A safety laser scanner must look out level over a warehouse floor, up to 3 m away, and be adjustable after the robot is built. The part carries the scanner (300 g, 60 x 60 mm base, four M4 threads from below at 44 x 24 mm) on three upright M6 screws with nuts. From the scanner's centre, these stand 44 mm to each side and 22 mm forward, and 52 mm behind on the centreline. The front cover's inner face is 46 mm ahead of the centre. Conditions are dry and indoors, and 200 are made yearly.

Three screws fix a plane without rocking, so the plate follows them: 110 mm wide across the front pair, then tapering to the single one behind. That leaves 11 mm of metal round each screw's centre and 13 mm to the front cover.

Levelling is fine enough with plain nuts. A quarter turn of an M6 nut is 0.25 mm over a 74 mm base, which moves the beam about 10 mm at 3 m.

The load is only 3 N, so 4 mm of 5052 aluminium is chosen to stay flat between the nuts. The part is laser-cut with no bends and then tumbled to take off the sharp edges. The 6.6 mm holes let the plate tilt on its screws, and 4.5 mm holes take the scanner's M4. The nuts lie outside the scanner's base, where a spanner reaches them.

CAD program (CadQuery, mm):

```python
"""Scanner plate."""

import cadquery as cq

SCANNER_SCREWS = (44, 24)
SCANNER_PLATE_T = 4
SCANNER_STUDS = ((-44, -22), (44, -22), (0, 52))
CLEAR = {3: 3.4, 4: 4.5, 5: 5.5, 6: 6.6, 8: 9}

(x, front), rear = SCANNER_STUDS[1], SCANNER_STUDS[2][1]
outline = [(-x - 11, front - 11), (x + 11, front - 11), (x + 11, 12), (11, rear + 11), (-11, rear + 11), (-x - 11, 12)]

plate = (
    cq.Workplane("XY")
    .polyline(outline)
    .close()
    .extrude(-SCANNER_PLATE_T)
    .edges("|Z")
    .fillet(6)
    .faces(">Z")
    .workplane(origin=(0, 0, 0))
    .pushPoints(SCANNER_STUDS)
    .hole(CLEAR[6])
    .faces(">Z")
    .workplane(origin=(0, 0, 0))
    .rarray(*SCANNER_SCREWS, 2, 2)
    .hole(CLEAR[4])
)

result = plate
```
